A microscope's focus gearbox needs one part that holds a small, warm stepper and the two bearings of the focus shaft. Taking the shaft's axis on the motor's face as origin, the motor's axis lies 28.8 mm away, at (28.5, −4.0), with a boss 9 across and 1.5 high, ears with M3 screws at (11.0, −12.0) and (46.0, −12.0), and a pinion 11.7 across that starts 3 above the face; it drives a wheel 49 across that starts at 7. The shaft runs in flanged bearings 5 x 11 x 5 with 12.5 mm flanges and carries, from 11 to 19 on the motor's side, a second pinion loaded with up to 24.5 N. Three pillars 9 across with M3 threads meet the part from the wheel's side, 4 above the face, at (29.8, 8.5), (−30.5, 5.4) and (−19.9, −23.7); 20 gearboxes are built a year.

The gears mesh properly only if the 28.8 mm between the axes is right, so motor pilot and bearing seat belong in one part. It is printed in PETG, which stands the motor's warmth. Both are printed 1 mm narrower than modelled and then bored to size in one set-up, because printed holes are not true enough.

The plate is 5 thick and follows the pillars and the outer ear. A boss 17 across and 9 long on the motor's side lengthens the seat to 14. With a bearing pressed in from each end, their middles stand 11 apart. The loaded pinion overhangs the nearer one by 7.5, which then carries 24.5 x (1 + 7.5/11) = 41 N.

The seat is 10.97 for a light press. The motor's pilot is 9.2 and opens to 13 above 2 mm, so the pinion turns freely. The pillars' tips sit in recesses 1 deep, which place the mount before its screws go in.

The model, in build123d:

```python
"""Z motor mount. Carries the motor and both bearings of the focus shaft, so that one piece sets the gears' distance."""

import math
from build123d import *

WALL = 2  # rim outside the pillars, and depth of the motor's pilot
GAP = 0.2  # play, on the diameter, of the motor's boss and the pillars' tips
LEAD_IN = 0.5
CLEAR = 3.4  # M3 clearance hole
SINK_D, SINK = 6.2, 4  # counterbore for an ISO 4762 M3 head
INSERT_D = 4
BOSS = 9  # round an insert
CAN_OFFSET = 8
EAR_PITCH = 35
SHAFT_BOSS_D = 9
MODULE = 0.8
Z_TEETH = 12
Z_MOTOR_ANGLE = -8
WHEEL_TEETH = 60
Z_CENTRES = MODULE * (WHEEL_TEETH + Z_TEETH) / 2
Z_MOTOR_AT = (Z_CENTRES * math.cos(math.radians(Z_MOTOR_ANGLE)), Z_CENTRES * math.sin(math.radians(Z_MOTOR_ANGLE)))
MOUNT_T, MOUNT_BOSS_D, MOUNT_BOSS_H, PINION_ROOM = 5, 17, 9, 13
FLANGED_D = 11
FLANGED_SEAT, FLANGED_LEAD_IN = FLANGED_D - 0.03, 0.3  # a light press
PILLAR_R, PILLAR_ANGLES, PILLAR_SUNK = 31, (16, 170, 230), 1
PILLARS = [(PILLAR_R * math.cos(math.radians(a)), PILLAR_R * math.sin(math.radians(a))) for a in PILLAR_ANGLES]
CUT = Mode.SUBTRACT
UP = (0, 0, 1)
DOWN = (0, 0, -1)
STANDING = (Align.CENTER, Align.CENTER, Align.MIN)
HANGING = (Align.CENTER, Align.CENTER, Align.MAX)


def facing(point, way, across=None):
    """A place at point whose z axis looks along way."""
    return Plane(origin=point, x_dir=across, z_dir=way).location


def posts(points, d, z0, z1, mode=Mode.ADD):
    with Locations(*[(x, y, z0) for x, y in points]):
        Cylinder(d / 2, z1 - z0, align=STANDING, mode=mode)


def bores(points, way, d, depth):
    """Holes that go in at points, on a face that looks along way."""
    with Locations(*[facing(p, way) for p in points]):
        Cylinder(d / 2, depth, align=HANGING, mode=CUT)


def lead_in(points, way, d, size=LEAD_IN):
    with Locations(*[facing(p, way) for p in points]):
        Cone(d / 2, d / 2 + size, size, align=HANGING, mode=CUT)


def sunk_holes(points, way, through, sink=SINK, d=SINK_D, clear=CLEAR):
    bores(points, way, clear, through)
    bores(points, way, d, sink)


def at_height(points, z):
    return [(x, y, z) for x, y in points]


def shifted(points, dx, dy=0):
    return [(x + dx, y + dy) for x, y in points]


EAR_LINE = [(s * EAR_PITCH / 2, 0) for s in (-1, 1)]
EARS = shifted(EAR_LINE, 0, -CAN_OFFSET)
Z_EARS = shifted(EARS, *Z_MOTOR_AT)

with BuildPart() as mount:
    with BuildSketch():
        Polygon(*PILLARS, Z_EARS[1], align=None)
        offset(amount=BOSS / 2 + WALL)
    extrude(amount=MOUNT_T)
    posts([(0, 0)], MOUNT_BOSS_D, -MOUNT_BOSS_H, 0)
    bores([(0, 0, MOUNT_T)], UP, FLANGED_SEAT, MOUNT_T + MOUNT_BOSS_H)
    lead_in([(0, 0, MOUNT_T)], UP, FLANGED_SEAT, FLANGED_LEAD_IN)
    lead_in([(0, 0, -MOUNT_BOSS_H)], DOWN, FLANGED_SEAT, FLANGED_LEAD_IN)
    bores([(*Z_MOTOR_AT, 0)], DOWN, SHAFT_BOSS_D + GAP, MOUNT_T)  # pilot for the motor's boss
    lead_in([(*Z_MOTOR_AT, 0)], DOWN, SHAFT_BOSS_D + GAP)
    bores([(*Z_MOTOR_AT, MOUNT_T)], UP, PINION_ROOM, MOUNT_T - WALL)
    bores(at_height(Z_EARS, 0), DOWN, INSERT_D, MOUNT_T)
    sunk_holes(at_height(PILLARS, MOUNT_T), UP, MOUNT_T, PILLAR_SUNK, BOSS + GAP)

result = mount.part
```
